Job: link a robot arm's shoulder and elbow. Datum: shoulder axis (along y) at z 0; the elbow axis is parallel, at z 760. The link lies on the -y side.

- Shoulder reducer: 150 mm output, face at y -99, fifteen M10 threads on a 124 mm circle, and an 8 mm dowel in the sixteenth place.
- Elbow reducer: 108 mm output, face at y -78, eleven M10 on a 78 mm circle, and a dowel in the twelfth.
- The turret's lip, at radius 119 from the shoulder axis, reaches y -113.
- The elbow sweeps a 283 mm radius on the inner side, as far as y -88.
- Eight motor cables, which arrive in 28 mm conduit, must pass along the link.
- Stop pins along y, tips at y -71: 25 × 100 at x 57, z 122 for the shoulder; 16 × 60 at x 52, z 667 and x 24, z 674 for the elbow.
- At zero a 5 mm gauge pin enters each end radially, through the turret at 205° and y -107, and through the elbow at 42° and y -81.5 (angles about each axis, from +x toward +z).
- Each reducer's old grease leaves through the middle of the link's end, at an M8 × 1 plug; a disc on three M3 screws covers plug and bolts. An earth wire arrives in the same conduit but stays outside the link, on an M5 screw in its inner face at z 205.
- Peak torque 2,500 N m at the shoulder, 1,030 at the elbow; twist 1,800 N m, the peak of the robot's upright axis, which swings the raised link with the forearm held out.
- Stiffness matters more than weight. 300 a year.

Bending and twist together call for a closed box, and the cables want it hollow. A cored sand casting gives both. Ductile iron is about 2.4 times as stiff as aluminium with the same walls.

The box tapers from 174 × 130 mm at the shoulder to 132 × 115 mm at the elbow, as the moment falls, with walls of about 8 mm. Its inner face lies near y -116 at the shoulder, clear of the turret's lip, and steps in to -93 at the elbow.

Each end has a pilot seat and a solid web, 22 and 17 mm thick. The M10 bolts go in from recesses on the outside, so the arm comes off while both reducers stay in their housings. Both seats are bored in one holding to keep the axes parallel.

Cables enter at z 250 and leave at z 425, which is 52 mm outside the elbow's sweep. Thick bosses inside hold the stop pins, and the elbow's two have reliefs in which they can bend.

CAD program (build123d, mm):

```python
"""Upper arm."""

import math
from collections import namedtuple
from functools import cache
from build123d import *

ARM_L = 760  # axis 2 to axis 3
STOCK = 3  # left on cast faces that are machined
LEAD = 0.5  # lead-in chamfer
RING_LEAD_ANGLE = 30
PIN_GRIP = 0.02  # interference of a pin in the piece that keeps it
ZERO_D, ZERO_DEPTH = 5, 8  # each axis is at zero when a gauge pin enters a hole in both of its links
PITCH = {3: 0.5, 4: 0.7, 5: 0.8, 6: 1, 8: 1.25, 10: 1.5, 12: 1.75}
PLUG_PITCH = {8: 1, 12: 1.5}  # the fine threads of taper plugs, DIN 906
CLEAR = {3: 3.4, 4: 4.5, 5: 5.5, 6: 6.6, 8: 9, 10: 11, 12: 13.5}
COUNTERBORE = {3: 6.5, 4: 8, 5: 10, 6: 11, 8: 15, 10: 18}
Reducer = namedtuple("Reducer", "od flange pcd count screw back_d back front_d front out_d out out_pcd out_count out_screw ratio")
REDUCER_1 = Reducer(250, 22, 230, 10, 10, 200, 20, 200, 42, 160, 50, 124, 8, 12, 36.75)
REDUCER_2 = Reducer(222, 18, 203, 16, 8, 184, 28, 176, 42, 150, 47, 124, 16, 10, 121)
REDUCER_3 = Reducer(152, 16, 137, 16, 6, 122, 26, 122, 35, 108, 40, 78, 12, 10, 105)
Stop = namedtuple("Stop", "d length cap_d cap_l")  # the pin, and the polyurethane cap on its end
MAIN_STOP = Stop(25, 100, 35, 28)
ELBOW_STOP = Stop(16, 60, 20, 22)
BOSS_NEAR = -52
BUSH_D = 44
BUSH_COLLAR = 52
STOP_2_R = 135
STOP_2_ANGLE = 65
STOP_2_Y = -71
ZERO_2 = 205
ZERO_2_Y = -107
ARM_ROWS = [(0, 87, -116, 77, -224, -246, 30), (130, 86, -116, 75, -225, -246, 28), (280, 80, -108, 69, -220, -238, 22),
            (430, 73, -99, 64, -210, -225, 17), (590, 68, -94, 60, -202, -215, 13), (ARM_L, 66, -93, 59, -197, -208, 12)]
ARM_WALL, ARM_HOLLOW_TOP = 7, ARM_L - 82
Hub = namedtuple("Hub", "r face seat floor rim recess")  # y of the inner face, the carrier's seat, the disc's floor and the rim
SHOULDER_HUB = Hub(89, -96, BOSS_NEAR - REDUCER_2.out, -121, -131, 148)
REDUCER_3_Y = -38
ELBOW_HUB = Hub(68, -75, REDUCER_3_Y - REDUCER_3.out, -95, -103, 104)
ARM_BUSHES = [(250, -108), (425, -98)]  # z and y of the cables' ways in and out; the upper one lies 52 outside the circle that the elbow sweeps
ARM_EARTH = (205, -105)  # z and y of the earth screw
BUFFERS_3, BUFFER_3_Y = [(52, -93), (24, -86)], -91  # x, z from axis 3 of the buffers for the way down and for the way up
STOP_PIN_SUNK, STOP_RELIEF = 40, (24, 8)  # the pin inside each, and the room in which it bends
CARRIER_DOWEL = (8, 20)
ZERO_3 = 42
ZERO_3_Y = -81.5
X, Y, Z = Vector(1, 0, 0), Vector(0, 1, 0), Vector(0, 0, 1)
CENTRE = [(0, 0)]


def face(origin, out, x_dir=None):
    """A face through origin that looks toward out. Its x is the product's x, or z where it looks along x."""
    return Plane(origin, x_dir or (Z if abs(out.X) > 0.9 else X), out)


def polar(r, angle):
    return r * math.cos(math.radians(angle)), r * math.sin(math.radians(angle))


def ring(pcd, count, start=0.0):
    return [polar(pcd / 2, start + 360 * k / count) for k in range(count)]


Facing = namedtuple("Facing", "face at d over")  # a round flat, cleared up to `over` above the face
Recess = namedtuple("Recess", "face at size over")  # a flat with round corners (length, width, radius), cleared likewise
Bore = namedtuple("Bore", "face at d depth ring_lead", defaults=[0])  # a seat with a lead-in, a long one for an O-ring
Drilled = namedtuple("Drilled", "face at d depth through", defaults=[True])  # through a wall of that depth, or blind
Reamed = namedtuple("Reamed", "face at d depth through", defaults=[True])
Tapped = namedtuple("Tapped", "face at d depth through plug", defaults=[False, False])
Counterbored = namedtuple("Counterbored", "face at screw depth sink over", defaults=[0])
Countersunk = namedtuple("Countersunk", "face at screw depth")


def pitch_of(thread):
    return (PLUG_PITCH if thread.plug else PITCH)[thread.d]


def tap_drill(thread):
    return round((thread.d - pitch_of(thread)) * 20) / 20


def lead_in(bore):
    """Width and depth of the chamfer at a bore's mouth."""
    return (bore.ring_lead * math.tan(math.radians(RING_LEAD_ANGLE)), bore.ring_lead) if bore.ring_lead else (LEAD, LEAD)


def radial(x, y, z, r, angle):
    """A face that looks away from an axis along y, at this radius and angle from +x toward +z."""
    out = X.rotate(Axis.Y, -angle)
    return Plane(Vector(x, y, z) + out * r, Y, out)


def output_holes(r):
    """The threads of a reducer's output. On reducers 2 and 3 a dowel takes the place at the top."""
    if r in (REDUCER_2, REDUCER_3):
        return ring(r.out_pcd, r.out_count, 90)[1:]
    return ring(r.out_pcd, r.out_count, 22.5 if r == REDUCER_1 else 0)


def hollow_of(cut):
    """Half the section of what a feature takes away, as (radius, height over its face)."""
    if isinstance(cut, Facing):
        return [(cut.d / 2, cut.over), (cut.d / 2, 0)]
    if isinstance(cut, Bore):
        wide, deep = lead_in(cut)
        return [(cut.d / 2 + wide, 0), (cut.d / 2, -deep), (cut.d / 2, -cut.depth)]
    if isinstance(cut, Counterbored):
        head, shank = COUNTERBORE[cut.screw] / 2, CLEAR[cut.screw] / 2
        return [(head, cut.over), (head, -cut.sink), (shank, -cut.sink), (shank, -cut.depth)]
    if isinstance(cut, Countersunk):
        head, shank = 1.15 * cut.screw, CLEAR[cut.screw] / 2
        return [(head, 0), (shank, shank - head), (shank, -cut.depth)]
    if isinstance(cut, Tapped) and not cut.through:
        r, floor = tap_drill(cut) / 2, -cut.depth - 3 * pitch_of(cut)
        return [(cut.d / 2, 0), (cut.d / 2, -cut.depth), (r, -cut.depth), (r, floor), (0, floor - 0.6 * r)]
    if isinstance(cut, (Drilled, Reamed)) and not cut.through:
        return [(cut.d / 2, 0), (cut.d / 2, -cut.depth), (0, -cut.depth - 0.3 * cut.d)]
    return [(cut.d / 2, 0), (cut.d / 2, -cut.depth)]


def turned(outline, plane=Plane.XY):
    """The solid that an outline of (radius, height) sweeps about the plane's normal."""
    with BuildPart() as part:
        with BuildSketch(Plane(plane.origin, plane.x_dir, -plane.y_dir)):
            Polygon(*outline, align=None)
        revolve(axis=Axis(plane.origin, plane.z_dir))
    return part.part


def solid_round(side, plane=Plane.XY):
    """The same for an outline that closes on the axis."""
    return turned([(0, side[0][1]), *side, *([(0, side[-1][1])] if side[-1][0] else [])], plane)


def cutter(cut):
    if isinstance(cut, Recess):
        with BuildPart() as block:
            with BuildSketch():
                RectangleRounded(*cut.size)
            extrude(amount=cut.over)
        return block.part
    return solid_round(hollow_of(cut))


def machine(cuts):
    """Takes the features out of the piece that is being built."""
    for cut in cuts.values():
        tool = cutter(cut)
        add([tool.moved(cut.face.location * Pos(*point)) for point in cut.at], mode=Mode.SUBTRACT)


def hub_cuts(name, z, hub, reducer, zero):
    """One end of the arm. The old grease leaves by the outlet, which lies behind the disc with the bolts"""
    inner, outer = face((0, hub.face, z), Y), face((0, hub.floor, z), -Y)
    return {
        f"{name} face": Facing(inner, CENTRE, 2 * hub.r + 6, STOCK),
        f"{name} seat": Bore(inner, CENTRE, reducer.out_d, hub.face - hub.seat),
        f"{name} floor": Facing(outer, CENTRE, 0.45 * hub.recess + 18, STOCK),
        f"{name} outlet": Tapped(outer.offset(-2), CENTRE, 8, hub.seat - hub.floor - 4, True, plug=True),
        f"{name} bolts": Counterbored(outer, output_holes(reducer), reducer.out_screw, hub.seat - hub.floor, reducer.out_screw + 0.5),
        f"{name} dowel": Reamed(face((0, hub.seat, z + reducer.out_pcd / 2), Y), CENTRE, CARRIER_DOWEL[0] - PIN_GRIP, CARRIER_DOWEL[1] / 2, False),
        f"{name} disc threads": Tapped(outer, ring(0.45 * hub.recess, 3, 90), 3, 7),
        f"{name} zero hole": Reamed(radial(0, zero[0], z, hub.r, zero[1]), CENTRE, ZERO_D, ZERO_DEPTH, False),
    }


ARM_BUSH_FACES = [face((0, y, z), Y) for z, y in ARM_BUSHES]
ARM_EARTH_FACE = face((0, ARM_EARTH[1], ARM_EARTH[0]), Y, Z)
BUFFER_3_FACES = [face((x, BUFFER_3_Y, ARM_L + z), Y) for x, z in BUFFERS_3]
STOP_2_SUNK = 55
STOP_2_FACE = face(radial(0, STOP_2_Y - MAIN_STOP.length + STOP_2_SUNK, 0, STOP_2_R, STOP_2_ANGLE).origin, Y)  # bending 20 degrees, its pin takes up 390 J
ARM_CUTS = {
    **hub_cuts("shoulder", 0, SHOULDER_HUB, REDUCER_2, (ZERO_2_Y, ZERO_2)),
    **hub_cuts("elbow", ARM_L, ELBOW_HUB, REDUCER_3, (ZERO_3_Y, ZERO_3)),
    **{f"bush face {k}": Facing(at, CENTRE, BUSH_COLLAR + 10, STOCK) for k, at in enumerate(ARM_BUSH_FACES, 1)},
    **{f"bush seat {k}": Bore(at, CENTRE, BUSH_D, 14) for k, at in enumerate(ARM_BUSH_FACES, 1)},
    **{f"stop relief {k}": Facing(at.offset(-STOP_RELIEF[1]), CENTRE, *STOP_RELIEF) for k, at in enumerate(BUFFER_3_FACES, 1)},
    **{f"stop pin {k}": Reamed(at.offset(-STOP_RELIEF[1]), CENTRE, ELBOW_STOP.d - PIN_GRIP, STOP_PIN_SUNK - STOP_RELIEF[1], False) for k, at in enumerate(BUFFER_3_FACES, 1)},
    "shoulder stop pin": Reamed(STOP_2_FACE, CENTRE, MAIN_STOP.d - PIN_GRIP, STOP_2_SUNK, False),
    "earth face": Facing(ARM_EARTH_FACE, CENTRE, 16, STOCK),
    "earth thread": Tapped(ARM_EARTH_FACE, CENTRE, 5, 9),
}


def arm_section(row, wall=0):
    """A trapezium with a crowned outer face; the inner face has a ridge, for draft."""
    z, inner, y_in, outer, y_out, crown, edge = row
    inner, outer, y_in, y_out, crown = inner - wall, outer - wall, y_in - wall, y_out + wall, crown + wall
    with BuildSketch(Plane.XY.offset(z)) as section:
        with BuildLine():
            Polyline((-outer, y_out), (-inner, y_in - 1), (0, y_in + 1), (inner, y_in - 1), (outer, y_out))
            ThreePointArc((outer, y_out), (0, crown), (-outer, y_out))
        make_face()
        fillet([v for v in section.vertices() if v.Y < -150], edge - wall)
        fillet([v for v in section.vertices() if v.Y > -150 and abs(v.X) > 1], 7 - wall / 2)
    return section.sketch.face()


def arm_slants():
    """Both ends are cut away on the outside, down to the rims of the recesses."""
    with BuildSketch(Plane.YZ) as slants:
        Polygon((SHOULDER_HUB.rim, -120), (SHOULDER_HUB.rim, -36), (-260, 90), (-260, -120), align=None)
        fillet(slants.vertices().sort_by_distance((SHOULDER_HUB.rim, -36, 0))[0], 60)
        Polygon((ELBOW_HUB.rim, ARM_L + 90), (-260, ARM_L + 90), (-260, ARM_L - 108), (ELBOW_HUB.rim, ARM_L + 8), align=None)
        fillet(slants.vertices().sort_by_distance((ELBOW_HUB.rim, ARM_L + 8, 0))[0], 30)
    return slants.sketch


@cache
def arm_outside():
    sections = [arm_section(row) for row in ARM_ROWS]
    with BuildPart() as arm:
        loft(sections)
        for section, z, turn in ((sections[0], 0, Y), (sections[-1], ARM_L, -Y)):  # round ends
            add(Solid.revolve(section.split(Plane.YZ), 180, Axis((0, 0, z), turn)))
        for hub, z in ((SHOULDER_HUB, 0), (ELBOW_HUB, ARM_L)):
            reach = hub.rim - hub.face
            add(solid_round([(hub.r, STOCK), (hub.r, 0.6 * reach), (hub.r - 8, reach - 2)], face((0, hub.face, z), Y)))
        extrude(arm_slants(), 120, both=True, mode=Mode.SUBTRACT)
        for at in ARM_BUSH_FACES:
            add(solid_round([(BUSH_COLLAR / 2 + 3, -7), (BUSH_COLLAR / 2 + 2, STOCK)], at))
        add(solid_round([(16.5, -16), (16, 0)], BUFFER_3_FACES[0]))
        add(solid_round([(7, -11), (6, STOCK)], ARM_EARTH_FACE))
    return arm.part


@cache
def arm_room():
    """The hollow of the arm, and the recesses at its ends."""
    rows = [(50, *ARM_ROWS[0][1:]), *ARM_ROWS[1:-1], (ARM_HOLLOW_TOP, *ARM_ROWS[-1][1:])]
    with BuildPart() as hollow:
        loft([arm_section(row, ARM_WALL + 1) for row in rows])
        add(solid_round([(SHOULDER_HUB.recess / 2 + 10, 0), (SHOULDER_HUB.recess / 2 + 10, 300)], face((0, 0, 0), -Y)), mode=Mode.SUBTRACT)
        for at in BUFFER_3_FACES:
            add(solid_round([(17, 0), (17, -STOP_PIN_SUNK - 10)], at), mode=Mode.SUBTRACT)
        add(solid_round([(24, 0), (22, -STOP_2_SUNK - 13)], STOP_2_FACE), mode=Mode.SUBTRACT)
        for at in ARM_BUSH_FACES:
            add(solid_round([(BUSH_D / 2 - STOCK, -20), (BUSH_D / 2 - STOCK, STOCK)], at))
    with BuildPart() as room:
        for hub, z in ((SHOULDER_HUB, 0), (ELBOW_HUB, ARM_L)):
            pad = 0.225 * hub.recess + 6
            add(solid_round([(11, -2), (13, STOCK), (pad, STOCK), (pad + 3, -1), (hub.recess / 2 - 2, -1), (hub.recess / 2, 1), (hub.recess / 2, 130)], face((0, hub.floor, z), -Y)))
            add(solid_round([(18, hub.seat - hub.face - 2), (22, STOCK)], face((0, hub.face, z), Y)))
        for y, width, low in ((ELBOW_HUB.floor - 6, 60, 38), (-215, 101, 74)):  # the elbow's recess opens into a scoop
            with BuildSketch(face((0, y, ARM_L), -Y)):
                with Locations((0, 10 - low / 2)):
                    RectangleRounded(width, low + 20, 28 if width < 80 else 9)
        loft(ruled=True)
        add(hollow.part)
    return room.part


with BuildPart() as arm:
    add(arm_outside())
    add(arm_room(), mode=Mode.SUBTRACT)
    machine(ARM_CUTS)

result = arm.part
```
